- Keeps stray light out of two optical range sensors that look through a smoked pane.
- Datum: midpoint between the sensors on the board's face; x along the board, z toward the pane, mm.
- Sensor one: centre x -5, body 4.9 x 2.5 x 1.6. Sensor two: centre x 5, body 4.6 x 2 x 1.4.
- Each has an emitter and a receiver, 1.4 to either side of its centre along x. Light from the emitter must not reach the receiver by way of the pane.
- Pane: inner face at z 2.1 over the datum. It curves along x with a radius of 237 mm, nearer to the board toward both ends, and leans by 1.5°, nearer to the board toward +y. It is held to the board by two clipped studs at x ±20, which can take only a light push.
- It must stay in place on the board while the pane goes on.
- Indoors; 3,000 a year.

Light that leaves an emitter reflects off the pane and falls into the receiver beside it, and the sensor then reports the pane. Only a wall that touches the pane between the two stops that. A hard wall would leave a gap or strain the studs, so the seal is soft black silicone, pressed in a mould.

It is 2.4 mm high against a gap of 2.1 mm in the middle. As the pane curves and leans, the squeeze runs from 0.2 to 0.5 mm, which closes every wall on the pane. About 87 mm² of rubber is squeezed, by 15% on average. At 40 Shore A that would push the pane off the board with about 30 N, so the silicone must be 20 Shore A, which pushes with about 13 N, or 7 N on each stud.

Pockets in the foot fit over the two sensor bodies and place the seal by themselves. Above each pocket, two openings of 2.2 x 2.2 mm let emitter and receiver look out, with a 0.6 mm bar between them. Between the sensors 5 mm of rubber remains at the foot.

The outline is 19 x 6 mm, which leaves a rim to bond all round. Its sides lean in by 3°, so it comes out of the mould easily.

The model, in FreeCAD:

```python
"""Light seal."""

import math

import FreeCAD as App
import Part
from FreeCAD import Vector

RANGE_GAP = 2.1
RANGERS = {"far": (-5, (4.9, 2.5, 1.6)), "wide": (5, (4.6, 2, 1.4))}  # VL53L1CB and TMF8821: x, package
SEAL, SEAL_SQUEEZE, SEAL_EYE, SEAL_BAR = (19, 6), 0.3, (2.2, 2.2), 0.6  # the bar parts each sensor's emitter from its receiver, up to the pane


def rounded_rectangle(length, width, radius, z):
    x, y = length / 2 - radius, width / 2 - radius
    centres = [(x, y), (-x, y), (-x, -y), (x, -y)]
    arcs = [
        Part.makeCircle(radius, Vector(cx, cy, z), Vector(0, 0, 1), 90 * i, 90 * (i + 1))
        for i, (cx, cy) in enumerate(centres)
    ]
    edges = []
    for i, arc in enumerate(arcs):
        following = arcs[(i + 1) % 4]
        edges += [arc, Part.makeLine(arc.Vertexes[-1].Point, following.Vertexes[0].Point)]
    return Part.Wire(edges)


def centred_box(length, width, height, x):
    return Part.makeBox(length, width, height, Vector(x - length / 2, -width / 2, 0))


height = RANGE_GAP + SEAL_SQUEEZE
inset = height * math.tan(math.radians(3))
seal = Part.makeLoft(
    [
        rounded_rectangle(*SEAL, 1.5, 0),
        rounded_rectangle(SEAL[0] - 2 * inset, SEAL[1] - 2 * inset, 1.5 - inset, height),
    ],
    True,
    True,
)
for x, package in RANGERS.values():
    seal = seal.cut(centred_box(*package, x))
    for side in (-1, 1):
        eye_x = x + side * (SEAL_EYE[0] + SEAL_BAR) / 2
        seal = seal.cut(centred_box(*SEAL_EYE, height, eye_x))

result = seal.removeSplitter()
Part.show(result)
```
